At the tip of a drone's arm, two motors sit back to back, one upright and one inverted. This part fixes their two mounting plates to the arm's tube. With four arms an aircraft, 80 are needed a year.

The datum is the tube's end and axis:

- Tube: carbon, 25 outside, with a 3.2 mm cross hole on top, 4.5 back from its end.
- Motor plates: 2 thick, inner faces at 20 above and below the axis, parallel. Each is held here by two M4 x 10 screws, 16 either side of the axis and 13 back from the end. Their far ends rest on separate posts.
- Room: 46 wide between the pod's side plates.
- Load: 55 N of thrust from the pair, 22 beyond the tube's end. The part must neither slip nor turn.
- It vibrates, inside a sealed cover; it must come off for repair.

Both rotors' alignment depends on two parallel faces 40 apart and a bore square to the thrust. Milled 6061 holds these and does not creep under the screws, as a printed block would.

It is a slit clamp 17 long. A 1 mm slit on one side is closed by an M3 pinch screw, and opposite it the ring is cut down to a 3 mm wall that can flex. The thrust acts 30.5 from the clamp's middle, a moment of only 1.7 N m. A small screw also enters the tube's cross hole, so the clamp does not depend on friction alone.

Two posts, 8 wide, carry the plates. Tapped holes 9.5 deep take the 8 mm of screw that passes each plate. One post is stepped down by 2.5 at the front, where the pinch screw's head sits beneath the plate. The bore's edge has a 0.4 chamfer, so it slides on without scraping the carbon.

CAD program (CadQuery, mm):

```python
"""Carrier. A slit clamp on the tube's end; both motor plates bear on its posts, one of which is stepped for the pinch screw's head.
The tube's end is at z = 0 and the tube runs toward -z; y is up. TUBE_END, PINCH_X and POD_SCREWS are measured from the motors' axis."""

import cadquery as cq

TUBE_D = 25
TUBE_END = -22
POD_H = 22
POD_SCREWS = [(-35, 16), (-35, -16), (35, 10.5), (35, -10.5)]
MOTOR_PLATE_T = 2
CARRIER_L, CARRIER_HALF, CARRIER_RING, CARRIER_POST, PINCH_X, PINCH_SEAT, SLIT = 17, POD_H - MOTOR_PLATE_T, 15.5, 8, -26.5, 17.5, 1


def holes(places, y, d, depth):
    """Cutters for holes that start at each place (x, z) at height y and run toward -y."""
    return cq.Workplane("XZ", origin=(0, y, 0)).pushPoints(places).circle(d / 2).extrude(depth)


def both_sides(corners):
    return corners + [(-x, y) for x, y in corners[::-1]]


CARRIER_SECTION = [(CARRIER_HALF, -CARRIER_HALF), (CARRIER_HALF, CARRIER_HALF), (CARRIER_HALF - CARRIER_POST, CARRIER_HALF), (CARRIER_HALF - CARRIER_POST, CARRIER_RING)]
CARRIER_SECTION = both_sides([(x, -y) for x, y in CARRIER_SECTION[:1:-1]] + CARRIER_SECTION)
CARRIER_SECTION[-3:-3] = [(-CARRIER_HALF, 8), (-CARRIER_RING, 4), (-CARRIER_RING, -4), (-CARRIER_HALF, -8)]  # a waist, opposite the slit
CARRIER_SCREW_Z, CARRIER_PINCH_Z, CARRIER_STEP_Z, CARRIER_TAP = POD_SCREWS[0][0] - TUBE_END, PINCH_X - TUBE_END, -8.5, 9.5

post = POD_SCREWS[0][1]

# the section, with its corners rounded: ring to posts, waist, outside
part = cq.Workplane("XY").polyline(CARRIER_SECTION).close().extrude(-CARRIER_L)
part = part.edges("|Z").filter(lambda e: abs(abs(e.Center().y) - CARRIER_RING) < 0.01).fillet(3.5)
part = part.edges("|Z").filter(lambda e: abs(e.Center().x + CARRIER_RING) < 0.01).fillet(5)
part = part.edges("|Z").edges("<X or >X").fillet(1)

# the tube's bore
part = part.cut(cq.Workplane("XY").circle(TUBE_D / 2).extrude(-CARRIER_L))
part = part.faces("<Z").edges("%CIRCLE").edges(cq.selectors.RadiusNthSelector(-1)).chamfer(0.4)

# the slit, and the step for the pinch screw's head
slit = cq.Workplane("XY").box(CARRIER_HALF, SLIT, CARRIER_L, centered=(False, True, False)).translate((0, 0, -CARRIER_L))
step = (
    cq.Workplane("XY")
    .box(CARRIER_HALF, CARRIER_HALF - PINCH_SEAT, -CARRIER_STEP_Z, centered=False)
    .translate((0, PINCH_SEAT, CARRIER_STEP_Z))
)
part = part.cut(slit).cut(step)

# the motor plates' screws, from both ends of the posts
screws = [(post, CARRIER_SCREW_Z), (-post, CARRIER_SCREW_Z)]
part = part.cut(holes(screws, CARRIER_HALF, 4, CARRIER_TAP))
part = part.cut(holes(screws, -CARRIER_HALF + CARRIER_TAP, 4, CARRIER_TAP))

# the pinch screw, and the hole into the bore
part = part.cut(holes([(post, CARRIER_PINCH_Z)], CARRIER_HALF, 3.4, CARRIER_HALF))
part = part.cut(holes([(post, CARRIER_PINCH_Z)], 0, 3, CARRIER_HALF))
part = part.cut(holes([(0, CARRIER_PINCH_Z)], CARRIER_RING, 3, 4))

result = part
```
